A quadcopter arm needs a combined foot and tip protector; we use 20,000 a year. Datum: motor axis on the arm's underside, x outward.

The arm is 5.5 mm thick. Its tip is round, radius 5.4 about x = 12.8, with flanks running back at 36° to the axis. It has a 5.2 mm through hole at x = 12.2. Four M3 motor screws come up from below at 45° to x, 8 to 9.5 mm from the axis. The outer two may pass through your part and can be M3 x 12; the motor wants 2 to 3 mm of thread. The inner two are M3 x 8 and must bear on the arm itself, with heads 5.7 mm across.

The aircraft's body hangs 5.4 mm below the arm's underside and must stay off the ground. The worst landing puts the 800 g aircraft on one foot at 10 g, about 80 N. Expect gravel and wet grass. The guard must stay on before the motor is fitted.

It has to cushion, slide and survive gravel, so it is TPU, injection moulded in two halves that part at the arm's underside.

A wall 1.5 mm thick wraps the tip. It is 5.3 mm high, 0.2 mm short of the arm's top, so it stays out from under the motor. Below the arm the guard becomes a skid with a rounded keel 10 mm deep, which keeps the body 4.6 mm off flat ground. The keel is hollowed from above, 4.2 mm wide and 6.5 mm deep, to thin its deepest part. Between the hollow and the tip it stays solid, about 8 mm deep under the peg. That lump can sink, so check on the first mouldings that the peg still measures 5.5 mm.

The hollow starts at x = 1, which leaves about 2 mm between its inner end and the keel's rising underside. Started at x = −1, it would leave about 0.6 mm there, which is too thin for gravel.

The outer screws seat on 4.2 mm of TPU: 12 − 4.2 − 5.5 leaves 2.3 mm in the motor, and the heads stay about 4 mm above the ground. Reliefs of 6.5 mm let the inner heads reach the arm. A 5.5 mm peg squeezes into the 5.2 mm hole and holds the guard until the motor screws clamp it.

CAD program (build123d, mm):

```python
"""Arm guard."""

import math
from build123d import *

ARM_T = 5.5
FOOT_H = 10
M3_MOULDED = 3.4
BUTTON_D = 5.7
STACK = 30.5  # 30.5 x 30.5 M3 controller stack
WHEELBASE = 225
ARM_ANGLE = 34.5
ARM_COS, ARM_SIN = math.cos(math.radians(ARM_ANGLE)), math.sin(math.radians(ARM_ANGLE))
STACK_ALONG, STACK_ACROSS = STACK / 2 * (ARM_COS + ARM_SIN), STACK / 2 * (ARM_COS - ARM_SIN)
ARM_REACH = math.sqrt((WHEELBASE / 2) ** 2 - STACK_ACROSS ** 2) - STACK_ALONG  # stack screw to motor
MOTOR_PATTERNS = (16, 19)  # M3 motor bases, between opposite holes
TIP_HOLE_D, TIP_HOLE_X = 5.2, 12.2
ROOT_HALF = 8.5
ROOT_APEX = -ARM_REACH - STACK / 2 / ARM_COS
ROOT_CORNER = ROOT_APEX + ROOT_HALF * ARM_SIN / ARM_COS
TIP_X, TIP_R = 22, 5.4
PAD_LOBE = (8, 10.1)
MOTOR_PAD = [(TIP_X, 0, TIP_R), (*PAD_LOBE, 5), (1.5, 9.1, 14), (-7.2, 11.7, 4.5)]
ARM_HALF = [*MOTOR_PAD, (-19, 4.3, 24), (-68, 5.9, 80), (-84, ROOT_HALF, 30), (ROOT_CORNER, ROOT_HALF, 1.5), (ROOT_APEX, 0, 1.5)]
GUARD_WALL, GUARD_WALL_H, GUARD_WALL_START, GUARD_EDGE = 1.5, 5.3, 9, 0.4
SKID = [(-9, -2, -1.5), (-5, 0, 2.2), (-1, 2.4, 6.8), (3, 4.2, 9.8), (7, 4.2, 10.5), (11, 3.6, 9.3), (15, 3, 5.6), (19, 3.2, 3.4), (23, 3.2, 3.3)]
SKID_HALF, BILGE, KEEL = 12, (7, 0.3), (2.8, 0.87)  # across it: half widths, and the share of the keel's drop that is reached there
SKID_HEEL = [(-5.5, 0, 0), (-5.5, 5, 6), (-0.5, SKID_HALF, 0), (TIP_X, SKID_HALF, 0), (TIP_X, 0, 0)]  # its inner end, seen from below
SKID_CORING_X, SKID_CORING, SKID_CORING_DRAFT = (1, 8.7), (4.2, 6.5), 5  # hollows the keel from above: width and depth; its inner end stays 2 mm inside the rising keel
GUARD_SEAT_T, GUARD_SEAT_D = 4.2, BUTTON_D + 0.2  # seats for two ISO 7380 M3 x 12 motor screws, whose heads stay off the floor
HEEL_RELIEF_D = BUTTON_D + 0.8  # clears the heads of the two inner motor screws, ISO 7380 M3 x 8, which bear on the arm
PEG_D, PEG_H, PEG_LEAD = TIP_HOLE_D + 0.3, 2.6, 0.6  # squeezed into the arm's tip hole


def flipped(corners):
    return [(-x, y, r) for x, y, r in corners]


def about_y(half):
    """The whole outline from the half at x >= 0."""
    whole = [*half, *flipped([c for c in reversed(half) if c[0]])]
    return [c for k, c in enumerate(whole) if c[0] or not whole[k - 1][1] == c[1] == whole[(k + 1) % len(whole)][1]]


def about_x(half):
    return [(y, x, r) for x, y, r in about_y([(y, x, r) for x, y, r in half])]


def rounded(corners):
    """A flat shape through corners (x, y, radius)."""
    area = sum(a[0] * b[1] - a[1] * b[0] for a, b in zip(corners, [*corners[1:], corners[0]]))
    with BuildSketch() as shape:
        Polygon(*[c[:2] for c in corners[::1 if area > 0 else -1]], align=None)
        for x, y, radius in corners:
            if radius:
                fillet(shape.vertices().sort_by_distance((x, y, 0))[0], radius)
    return shape.sketch


def motor_slots(angles, width):
    with BuildSketch() as slots:
        for angle in angles:
            with PolarLocations(sum(MOTOR_PATTERNS) / 4, 1, angle):
                SlotCenterToCenter((MOTOR_PATTERNS[1] - MOTOR_PATTERNS[0]) / 2, width)
    return slots.sketch


def skid():
    """A hull that is wider than the arm, and narrows from its flanks down to a round keel."""
    with BuildPart() as hull:
        for x, flank, keel in SKID:
            half = [(SKID_HALF, -flank), *((y, -flank - share * (keel - flank)) for y, share in (BILGE, KEEL))]
            with BuildSketch(Plane.YZ.offset(x)):
                with BuildLine():
                    sole = Spline(*half, (0, -keel), *((-y, z) for y, z in reversed(half)), tangents=((-1, 0), (-1, 0)))
                    Polyline(sole @ 1, (-SKID_HALF, ARM_T), (SKID_HALF, ARM_T), sole @ 0)
                make_face()
        loft()
    return hull.part


def keel_coring():
    (first, last), (width, depth) = SKID_CORING_X, SKID_CORING
    with BuildPart() as room:
        with BuildSketch():
            with Locations(((first + last) / 2, 0)):
                SlotOverall(last - first, width)
        extrude(amount=-depth, taper=SKID_CORING_DRAFT)
    return room.part


flank = Vector(TIP_X - PAD_LOBE[0], -PAD_LOBE[1]).normalized()
start = Vector(TIP_X, 0) - flank * (TIP_X - GUARD_WALL_START) / flank.X
tip = rounded(about_x([MOTOR_PAD[0], (start.X, start.Y, 0)]))
end = start + Vector(-flank.Y, flank.X) * 2 * GUARD_WALL  # the wall's ends are square to it
with BuildPart() as guard:
    with BuildSketch(mode=Mode.PRIVATE) as cup:
        offset(tip, GUARD_WALL)
        add(rounded(about_x([(2 * TIP_X, 0, 0), (end.X, end.Y, 0), (start.X, start.Y, 0)])), mode=Mode.INTERSECT)
    with BuildSketch():
        add(cup.sketch)
        add(tip, mode=Mode.SUBTRACT)
    extrude(amount=GUARD_WALL_H)
    fillet(guard.edges().group_by(Axis.Z)[-1], GUARD_EDGE)
    with BuildSketch():
        add([cup.sketch, rounded(about_x(ARM_HALF))])
        add(rounded(about_x(SKID_HEEL)), mode=Mode.INTERSECT)
    extrude(amount=-FOOT_H)
    add(skid(), mode=Mode.INTERSECT)
    with BuildSketch(Plane.XY.offset(-GUARD_SEAT_T)):
        add(motor_slots((45,), GUARD_SEAT_D))
        with Locations(Vector(MOTOR_PATTERNS[1] / 2, 0).rotate(Axis.Z, 45)):
            Rectangle(GUARD_SEAT_D, SKID_HALF, align=(Align.CENTER, Align.MIN))
        mirror(about=Plane.XZ)
    extrude(amount=-FOOT_H, mode=Mode.SUBTRACT)
    extrude(motor_slots((45, 315), M3_MOULDED), -FOOT_H, mode=Mode.SUBTRACT)
    with PolarLocations(MOTOR_PATTERNS[0] / 2, 2, 135, 180):
        Hole(HEEL_RELIEF_D / 2)
    add(keel_coring(), mode=Mode.SUBTRACT)
    with Locations((TIP_HOLE_X, 0)):
        Cylinder(PEG_D / 2, PEG_H, align=(Align.CENTER, Align.CENTER, Align.MIN))
    chamfer(guard.edges().filter_by(GeomType.CIRCLE).filter_by_position(Axis.Z, PEG_H - 0.01, PEG_H + 0.01), PEG_LEAD)

result = guard.part
```
